**Background:** The thumb works the valve of a pipette controller through a thin steel stick that comes out of a slot in the housing. The stick needs a smooth cover.

**What it meets**

- The stick is 3.2 mm in diameter, with a rounded end, and is knurled near that end. It stands 12.5 mm out from the front of a shield, which moves with it.
- The housing's slot starts 0.8 mm in front of the shield. It is 4.8 mm wide and 20 mm high, and the stick swings 9° up and down in it.
- The stick is screwed in and out by turning this cover, until a shoulder further in stops it. Nothing else may stop it first.

**Use**

- The thumb normally presses with up to 6 N, and carelessly with 50 N.
- It is wiped with 70% ethanol.
- It may reach 20 mm in front of the shield.
- 50,000 a year.

Between a 3.2 mm stick and a 4.8 mm slot there is 0.8 mm a side for both wall and clearance. A cap 4.3 mm across leaves 0.25 mm free on each side of the slot and has a wall of about 0.6 mm where it grips.

It is injection moulded in a clear medical PP, which stands ethanol and can stretch over the knurl. The last 6 mm of the bore, at its closed end, is 3.12 mm wide, 0.08 mm under the wire, so the knurl bites and carries the turning force. Towards the mouth the bore opens to 3.4 mm, which lets the cap start easily and keeps the press fit short.

The steel takes the bending. A push of 50 N only presses the cap on the stick, at 50 / (3.2 × 6) = 2.6 MPa.

The cap ends 0.3 mm short of the shield, so the stick's shoulder seats first. Its front edge is rounded by 1.5 mm for the thumb. A pin gate in the middle of the crown fills the thin sleeve evenly all round.

The model, in FreeCAD:

```python
"""Lever tip. Its thumb end points to -y; the origin lies on the stick's axis, 18.2 mm behind the shield's front."""

import math

import FreeCAD as App
import Part
from FreeCAD import Vector

TIP_D, TIP_Y, STICK_D = 4.3, -31.5, 3.2
SHIELD_Y = -18.2
STICK_Y = TIP_Y + 0.8
KNURL_L = 6


def turned_across(points, rounding):
    """Revolves an outline of (radius, y) about the y axis, with its first corner rounded."""
    r, y = points[0]
    inset = rounding * (1 - math.sqrt(0.5))
    start = Vector(r - rounding, y, 0)
    end = Vector(r, y + rounding, 0)
    corner = Part.Arc(start, Vector(r - inset, y + inset, 0), end).toShape()
    # Closes the outline along its axis
    sides = Part.makePolygon([end, *[Vector(px, py, 0) for px, py in points[1:]],
                              Vector(0, points[-1][1], 0), Vector(0, y, 0), start])
    section = Part.Face(Part.Wire([corner, *sides.Edges]))
    return section.revolve(Vector(0, 0, 0), Vector(0, 1, 0), 360)


# A clear cap, pressed onto the stick's knurl
rim = SHIELD_Y - 0.3
tip = turned_across([(TIP_D / 2, TIP_Y), (TIP_D / 2, rim)], 1.5)
bore = turned_across([(STICK_D / 2 - 0.04, STICK_Y), (STICK_D / 2 - 0.04, STICK_Y + KNURL_L),
                      (STICK_D / 2 + 0.1, STICK_Y + KNURL_L + 0.4), (STICK_D / 2 + 0.1, rim)], 0.8)

result = tip.cut(bore)
Part.show(result)
```
